- Body of a 1.2 kg six-legged tabletop robot: leg drives hang below, electronics lie open on top. One a year, in the customer's blue.
- Datum: midway between the middle hips; y runs lengthwise. Sizes in mm.
- Hips at x ±74, y −80, 0 and 80. Each has a Ø36 disc below, with four Ø3 spigots on a 30 circle, in line with x and y.
- On top:
  - cell pack, 56 x 59, centred at (−3, −119)
  - breadboard, 54.6 x 82.5, centred at (1, −19.5)
  - controller with its sockets, x 36 to 92, y −54 to 22
  - Wi-Fi board, x 38 to 70, y 24 to 80
  - 9 V block, x −56 to −30, y −56 to −4
- Twelve servo leads, four from each pair of hips, rise from below to the breadboard. Their plugs measure 7.6 x 2.5.
- Worst load: 1.2 N m of bending at one hip.
- Dry indoor use; bare solder joints lie close above.

Bare solder joints call for an insulating plate, and the colour should need no paint. Blue acrylic, 3 mm thick, gives both, and laser cutting needs no tool for a single piece.

The hips set the width. Their outermost holes lie at x = 89 mm, so a 192 mm plate leaves 5.4 mm of edge. The pack sets the near end at y = −155 mm, 6.5 mm beyond it. Both ends narrow to 64 mm.

Three openings on the centreline, 60, 60 and 55 mm across, pass four servo leads each. The webs between them are 13 and 10.5 mm wide. The breadboard sits over the wider one and leaves part of both neighbouring openings free.

The 24 holes are 3.2 mm, which gives each 3 mm spigot 0.1 mm a side for glue.

The plate has no ribs, so it will flex under a hip's 1.2 N m. I accept that for a light, flat part, and the sag at the feet must be tested.

CAD program (build123d, mm):

```python
"""Deck."""

from build123d import *

SHEET = 3  # cast acrylic, deck and legs
DECK_W, DECK_END_W = 192, 64
DECK_NEAR, DECK_FAR = -155, 122
SIDE_NEAR, SIDE_FAR = -91, 97  # ends of the long sides
OPENINGS = [(-57, 60), (16, 60), (84, 55)]  # ways for the leads: y, diameter
HIP_X, HIP_PITCH = 74, 80
HIP_Y = {"near": -HIP_PITCH, "middle": 0, "far": HIP_PITCH}
SCREW_CIRCLE, SCREW_COUNT = 30, 4  # the horn's pattern
PLATE_HOLE = 3.2  # takes a stand-off's spigot and its glue
LEGS = {
    "near right": (1, "near", -19, 5.5),
    "middle right": (1, "middle", 19, 3),
    "far right": (1, "far", 42, 0),
    "near left": (-1, "near", -11, 2.5),
    "middle left": (-1, "middle", 18, -1),
    "far left": (-1, "far", 45, 7),
}


def screw_circle(start=0):
    return PolarLocations(SCREW_CIRCLE / 2, SCREW_COUNT, start)


def hip_centres():
    return [(side * HIP_X, HIP_Y[row]) for side, row, *_ in LEGS.values()]


right = [(DECK_END_W / 2, DECK_NEAR), (DECK_W / 2, SIDE_NEAR), (DECK_W / 2, SIDE_FAR), (DECK_END_W / 2, DECK_FAR)]
with BuildPart() as deck:
    with BuildSketch():
        Polygon(*right, *[(-x, y) for x, y in reversed(right)], align=None)
        for y, diameter in OPENINGS:
            with Locations((0, y)):
                Circle(diameter / 2, mode=Mode.SUBTRACT)
        with Locations(*hip_centres()), screw_circle():
            Circle(PLATE_HOLE / 2, mode=Mode.SUBTRACT)
    extrude(amount=SHEET)

result = deck.part
```
